When somebody drags a pool robot by its cable, the plug must not feel it. Design the upper half of the cable's clamp; the lower half is moulded into a cover. It has to hold against 100 N.

Datum: the middle line of the cable, which is round, 6.5 mm in diameter, with a soft rubber sheath. Below it, the cover has four cross teeth at 5 mm pitch, 2.2 mm thick, with their tips 2.5 mm under the middle line. On either side, 9 mm away and at the middle of the row, stands a post with its top 0.5 mm under the middle line, cored for a 3.5 mm screw. Above hangs a sloping duct, which leaves at least 25 mm free over the middle line and is lifted off before the clamp is opened. Behind the clamp the cable rises to a grommet, 85 mm above the middle line and 36 mm behind the posts, and the pull comes from there.

The clamp sits in pool water and is opened with a screwdriver when the cable is changed. The sheath must not be cut.

Smooth jaws would let a wet sheath creep, so the clamp bites with teeth that face those of the cover. Four pairs share the 100 N, 25 N each.

The upper tips stand 2.5 mm above the middle line. Shut, each pair leaves 5 mm for a 6.5 mm cable and presses it in by 1.5 mm in all. The clamp's base lands on the two posts, so the screws can't squeeze further and cut the sheath. The teeth are 2.4 mm thick at the root and blunt.

The end of the channel must not cut it either. A pull from the grommet drags the sheath steeply up over its upper edge, and a square edge there could cut in. So this edge is rounded to 2 mm, at both ends, since the clamp can be put on either way round. That sets the length of 22 mm: at 20 mm, only 1.2 mm of roof would be left outside the last tooth, too little for the radius.

Between them the cable lies in a channel 7.4 mm wide, under a 3 mm roof and 22 mm long. A 3 mm flange, 28 x 10 mm, carries the two screws. That short span and PP-GF30 keep the clamp from bowing, and the material stands pool water. It is moulded in two plates, with drafted teeth and channel.

The model, in CadQuery:

```python
"""Cable clamp. From the face that bears on its bosses, half a millimetre under the cable's middle."""

import math
import cadquery as cq

SMALL, MIDDLE, LARGE = 2.9, 3.5, 4.2  # thread-forming screws
CLEAR = {SMALL: 3.3, MIDDLE: 4, LARGE: 4.7}
CLAMP_SPAN = 18
CABLE_D = 6.5
CLAMP_TEETH, CLAMP_PITCH, CLAMP_GAP = 4, 5, 5  # pairs of teeth that bite the cable's sheath; they hold 100 N
CLAMP_MOUTH = 2  # radius at both ends of the channel's roof, where a pull drags the sheath up over it


def tan(degrees):
    return math.tan(math.radians(degrees))


def pad(width, length, height, draft):
    """A block or rib that narrows by its draft; a negative height hangs down."""
    less = abs(height) * tan(draft)
    return (
        cq.Workplane("XY")
        .rect(width, length)
        .workplane(offset=height)
        .rect(width - 2 * less, length - 2 * less)
        .loft(ruled=True)
    )


length, roof, bite = CLAMP_TEETH * CLAMP_PITCH + 2, CABLE_D / 2 + 0.8, CLAMP_GAP / 2 + 0.5

# the lower half of this slot is the roof with its rounded ends
roof_slot = (
    cq.Workplane("YZ", origin=(0, 0, roof + CLAMP_MOUTH))
    .slot2D(length - 0.2, 2 * CLAMP_MOUTH)
    .extrude(CABLE_D, both=True)
)
channel = pad(CABLE_D + 0.9, length + 1, roof + CLAMP_MOUTH, draft=4).cut(roof_slot)

tooth = pad(CABLE_D + 2, 2.4, bite - roof, draft=10).val()
teeth = (
    cq.Workplane("XY", origin=(0, 0, roof))
    .rarray(1, CLAMP_PITCH, 1, CLAMP_TEETH)
    .eachpoint(lambda loc: tooth.moved(loc))
)

clamp = (
    cq.Workplane("XY")
    .slot2D(CLAMP_SPAN + 10, 10)
    .rarray(CLAMP_SPAN, 1, 2, 1)
    .circle(CLEAR[MIDDLE] / 2)
    .extrude(3)
    .union(pad(CABLE_D + 4.6, length, roof + 3, draft=1))
    .cut(channel)
    .union(teeth)
)

result = clamp
```
